- Supports the deck of a small tracked vehicle where only a 66 mm wide strip of sheet is left between two hatches.
- Spans the steel hull between its side walls, 514.7 mm apart inside.
- Its top meets the deck's flat underside.
- Load: 95 kg of cargo, 932 N, at worst all at mid-span.
- Leads cross the hull 30 mm below the deck's underside and must stay free.
- The hull is powder coated and baked after welding.
- 30 a year.

With 30 mm of height and a 514.7 mm span, a standard 25 x 25 x 2 mm square tube fits and leaves 5 mm over the leads. Taken as simply supported, the full cargo at mid-span gives 932 x 514.7 / 4 = 120 N m. The tube's section modulus is about 1,270 mm³, so the stress is 95 MPa, and it sags 0.8 mm. That is well within S235, before the deck and the welded ends help.

The tube is sawn square to the full inside width, so it also sets the walls' distance while they are welded.

Welding closes both ends. Air trapped inside would blow through the last bit of weld and swell again in the oven, so the tube has one 4 mm vent. It sits in the underside, 25 mm from an end, where bending is small and water can't stand in it.

The part in OpenSCAD (millimetres):

```openscad
// Deck beam.

$fn = 96;

SHEET = 2.66;
HULL_HALF = 260;
WALL_X = HULL_HALF - SHEET;
TUBE = 25;
TUBE_WALL = 2;
TUBE_R = 2;
VENT_D = 4;

// Square tube along x, centred.
module box_tube(size, wall, length, radius) {
    rotate([90, 0, 90])
        linear_extrude(height = length, center = true)
            difference() {
                offset(r = radius)
                    square(size - 2 * radius, center = true);
                square(size - 2 * wall, center = true);
            }
}

length = 2 * WALL_X;

difference() {
    box_tube(TUBE, TUBE_WALL, length, TUBE_R);
    translate([TUBE - length / 2, 0, -TUBE])
        cylinder(h = TUBE, d = VENT_D);  // weld vent
}
```
